- The magnet of a 24 V holding brake: its coil must pull a steel armature, 80 mm across with a 30 mm bore, over 0.15 mm against 522 N of springs. Datum: the pole face.
- Coil on a bobbin: 42.2 mm inside, 59.6 outside, 16.5 long. Its two leads leave radially at the top, 14 mm behind the face, in a 4 mm sleeve.
- Six springs, 6.5 mm across and 16 long when the brake is closed, on a 70 mm circle from 0° every 60°.
- Three M4 screws clamp a plate in front, on that circle at 90°, 210° and 330°; each reaches 5.3 mm behind the face.
- Three M3 x 20 screws at 30°, 150° and 270° fix it to an aluminium wall 22 mm behind the face, in an 80.06 mm register.
- The shaft through it is 24.5 mm across.
- 10,000 a year, in dry, dusty air.

The body is the flux path, so it is solid low-carbon steel, S235, turned from a slug of bar and zinc-plated. Sintering could form the groove, but its pores would cost pull.

The groove runs from 42 to 60 mm and is 17.5 mm deep, which sinks the bobbin 1 mm below the pole face. The 4.5 mm floor behind it gives 2π x 21 x 4.5 = 594 mm² for the flux at the inner pole. The bore is 27 mm, 1.25 mm clear of the shaft all round.

All twelve axial holes share the 70 mm circle, the middle of the 10 mm outer pole. A 7 mm spring pocket leaves 1.5 mm of steel on both sides. The pockets are 15.85 mm deep, so with the 0.15 mm gap a spring works at 16 mm. The M3 heads lie in bores 7 mm deep, well below the armature, and 5 mm of thread reaches the wall. A 4.1 mm radial hole takes the sleeve.

The model, in build123d:

```python
"""Brake body."""

from math import cos, degrees, radians, sin, tan
from build123d import *

LEAD_IN = 0.5
BRAKE_D, BRAKE_BORE, BRAKE_L = 80, 27, 22
BRAKE_PCD = 70
SPRING_ANGLE, SPACER_ANGLE, FIXING_ANGLE = 0, 90, 30
GROOVE_D, GROOVE_DEPTH = (42, 60), 17.5  # the coil has 800 turns of 0.3 mm wire, 33 ohms
SPRINGS = 6
SPRING_L = 16
SPRING_POCKET = 7
AIR_GAP = 0.15
SPACER_SCREW_DEPTH = 6.5
FIXING_BORE = 6.5
FIXING_SEAT = 7
BRAKE_LEAD_D = 4.1
BRAKE_LEAD_AT = 14
PITCH = {2.5: 0.45, 3: 0.5, 4: 0.7, 6: 1, 8: 1.25}
TAP_DRILL = {2.5: 2.05, 3: 2.5, 4: 3.3, 6: 5, 8: 6.8}
CLEAR = {2.5: 2.9, 3: 3.4, 4: 4.5}
UP = (Align.CENTER, Align.CENTER, Align.MIN)
DOWN = (Align.CENTER, Align.CENTER, Align.MAX)


def slope(degrees):
    return tan(radians(degrees))


def polar(r, angle):
    return r * cos(radians(angle)), r * sin(radians(angle))


def circle_of(r, count, start=0):
    return [polar(r, start + 360 * i / count) for i in range(count)]


SPRING_PLACES = circle_of(BRAKE_PCD / 2, SPRINGS, SPRING_ANGLE)
SPACER_PLACES = circle_of(BRAKE_PCD / 2, 3, SPACER_ANGLE)
FIXING_PLACES = circle_of(BRAKE_PCD / 2, 3, FIXING_ANGLE)


def outline(*corners, plane=Plane.XY):
    """A closed outline; a third number rounds that corner."""
    with BuildSketch(plane) as shape:
        with BuildLine():
            Polyline(*[c[:2] for c in corners], close=True)
        make_face()
        for c in corners:
            if len(c) > 2:
                fillet(shape.vertices().sort_by_distance((c[0], c[1], 0))[0], c[2])
    return shape.sketch


def profile(*corners):
    """Half section (radius, z) of a round piece."""
    return outline(*corners, plane=Plane.XZ)


def upright(y, z=0):
    """The level y above the axis, looking up, with its origin at the station z."""
    return Plane((0, y, z), x_dir=(1, 0, 0), z_dir=(0, 1, 0))


def drill_depth(thread, depth):
    return depth + 1.6 * PITCH[thread]


def drilled(d, depth):
    """The room of a blind hole that runs down from the origin and ends in a 140 degree point."""
    with BuildPart() as hole:
        revolve(profile((0, 0), (d / 2, 0), (d / 2, -depth), (0, -depth - d / 2 * slope(20))), Axis.Z)
    return hole.part


def tapped(thread, depth):
    """The room of a blind tapped hole that runs down from the origin."""
    with BuildPart() as hole:
        add(drilled(TAP_DRILL[thread], drill_depth(thread, depth)))
        Cylinder(thread / 2, depth, align=DOWN)
    return hole.part


r, bore = BRAKE_D / 2, BRAKE_BORE / 2
with BuildPart() as body:
    revolve(profile((bore, 0), (GROOVE_D[0] / 2, 0), (GROOVE_D[0] / 2, GROOVE_DEPTH), (GROOVE_D[1] / 2, GROOVE_DEPTH), (GROOVE_D[1] / 2, 0), (r, 0),
                    (r, BRAKE_L - LEAD_IN), (r - LEAD_IN, BRAKE_L), (bore + 1, BRAKE_L), (bore, BRAKE_L - 1)), Axis.Z)
    with Locations(*SPRING_PLACES):
        Cylinder(SPRING_POCKET / 2, SPRING_L - AIR_GAP, align=UP, mode=Mode.SUBTRACT)
    with Locations(*SPACER_PLACES):
        add(tapped(4, SPACER_SCREW_DEPTH), rotation=(180, 0, 0), mode=Mode.SUBTRACT)
    with Locations(*FIXING_PLACES):
        Cylinder(FIXING_BORE / 2, FIXING_SEAT, align=UP, mode=Mode.SUBTRACT)
        Hole(CLEAR[3] / 2)
    with Locations(upright(r, BRAKE_LEAD_AT)):
        Cylinder(BRAKE_LEAD_D / 2, r - GROOVE_D[1] / 2 + 1, align=DOWN, mode=Mode.SUBTRACT)

result = body.part
```
